- Closes the back of a motor controller's metal case and carries the circuit boards inside.
- Datum: the arm's flat flank, on which the lid lies; z away from it, x along the arm from the case's middle.
- Case: 94 × 58 outside, corner radius 5, wall 2.2, its rim at z 2. It takes up the heat on its own side.
- Main board: 86 × 50 × 1.6. Its near face must lie at z 27.8, held against posts in the case.
- M3 screws run from the case through everything into the arm, at x -21 and 38, y ±20.5.
- Capacitor board: 37 × 49, centred at x 15.5, to be bedded at z 3.
- Supply plug at x -10.5, in a round rubber seal 26.6 across.
- IP55, vibration; flame class V0, since it encloses 52 V and 80 A.
- 16,000 a year.

The heat leaves through the case, so the lid can be plastic. It must insulate, stay stiff under the screws and resist flame, which points to glass-filled PA6 in its V0 grade, moulded.

The plate is 2 mm thick. A lip 2.5 mm high enters the case with 0.2 mm of gap, centres the lid and backs a bead of sealant.

Four hollow columns rise to z 27.8 and press the main board against the case's posts. The M3 screws run inside them, so the same four screws hold case, board and lid to the arm. The bores taper from 4 to 3.4 mm for the mould.

Two ribs reach z 3 and bed the capacitor board 1 mm clear of the plate. The inlet hole is 26 mm, smaller than the seal, so the rubber is squeezed all round.

CAD program (CadQuery, mm):

```python
"""Controller lid."""

import cadquery as cq

ESC_L = 94
ESC_W = 58
ESC_WALL = 2.2
ESC_LID = 2
ESC_SCREWS = [(x, y) for x in (-21, 38) for y in (-20.5, 20.5)]
ESC_BOARD_Z = 29.4
ESC_INLET_X = -10.5
ESC_SEAL_D = 26
BANK_BOARD, BANK_X, BANK_Z = (37, 49), 15.5, 3
BOARD_T = 1.6


def outline(inset=0):
    """The lid's rounded outline, drawn inset inside it."""
    return cq.Sketch().rect(ESC_L - 2 * inset, ESC_W - 2 * inset).vertices().fillet(5 - inset)


floor = cq.Workplane("XY")
inside = cq.Workplane("XY", origin=(0, 0, ESC_LID))
lip_top = cq.Workplane(cq.Plane(origin=(0, 0, ESC_LID + 2.5), xDir=(1, 0, 0), normal=(0, 0, -1)))

lip = (
    inside.placeSketch(outline(ESC_WALL + 0.2)).extrude(2.5, taper=3)
    .cut(lip_top.placeSketch(outline(ESC_WALL + 1.5)).extrude(2.5, taper=1))
)
posts = inside.pushPoints(ESC_SCREWS).circle(7.2 / 2).extrude(ESC_BOARD_Z - BOARD_T - ESC_LID, taper=0.7)
screw_holes = floor.pushPoints(ESC_SCREWS).circle(4 / 2).extrude(ESC_BOARD_Z - BOARD_T, taper=0.6)
# the capacitor board is bedded on these ribs
ribs = (
    inside.pushPoints([(BANK_X, y) for y in (-15, 15)])
    .rect(BANK_BOARD[0] - 6, 2)
    .extrude(BANK_Z - ESC_LID, taper=3)
)
inlet = floor.center(ESC_INLET_X, 0).circle(ESC_SEAL_D / 2).extrude(ESC_LID, taper=1)

result = (
    floor.placeSketch(outline()).extrude(ESC_LID, taper=1)
    .union(lip)
    .union(posts)
    .cut(screw_holes)
    .union(ribs)
    .cut(inlet)
)
```
